The electronics box in a robot's wrist is open on one side, over 110 x 64 mm, and needs a removable cover that keeps out rain and knocks. The box is 126 mm long and 72 mm high; its end walls are 8 mm thick, the long ones only 3.5 and 4.5 mm, and M3 threads lie 4 mm from the ends: at one end 16 and 37 mm below the top edge, at the other 12 and 60 mm. The housing at the first end stands 3 mm higher than the box's rim and has 2.5 mm bevels along its long edges. Sixty covers a year.

I make the cover a flat plate of 6061, 125.8 x 72 mm and 3 mm thick, so that it ends flush with the neighbouring housing and offers no edge to catch. Three millimetres also take sunk M3 heads and leave 1.3 mm beneath them. A plate of the box's full 126 mm would touch the housing's face with no gap, and paint or a hole 0.1 mm out of place would keep the sunk screws from seating squarely. So the plate stops 0.2 mm short of that face; the sealant fills the gap.

The 2.5 mm bevels carry on the housing's along both long edges. They are why it is milled from plate and not just cut from sheet.

The long walls are too thin for threads, so there are screws only at the ends and over 100 mm without any between. A gasket would push the middle of the plate outward. The cover is bedded in a sealant that peels off for service and needs no pressure along the sides.

CAD program (CadQuery, mm):

```python
"""Body cover. x points out of the box, y up, z toward the higher housing; the top edge is at y = 32, the face of that housing at z = 24."""

import cadquery as cq

BODY_X = (-28, 34)
BODY_Y = (-40, 32)
BODY_Z = (-102, 24)
HOUSING_GAP = 0.2  # room for paint and for holes out of place; the sealant fills it
CLEAR = {2: 2.4, 2.5: 2.9, 3: 3.4, 4: 4.5, 5: 5.5, 6: 6.6, 8: 9}
BODY_COVER_SCREWS = [(16, 20), (-5, 20), (20, -98), (-28, -98)]

cover = (
    cq.Workplane("XY", origin=(BODY_X[1] - 3, BODY_Y[0], BODY_Z[0]))
    .box(3, BODY_Y[1] - BODY_Y[0], BODY_Z[1] - HOUSING_GAP - BODY_Z[0], centered=False)
    .edges("|Z and >X")
    .chamfer(2.5)
)
cover = (
    cover.copyWorkplane(cq.Workplane("YZ", origin=(BODY_X[1], 0, 0)))
    .pushPoints(BODY_COVER_SCREWS)
    .cskHole(CLEAR[3], 2.24 * 3, 90)
)

result = cover
```
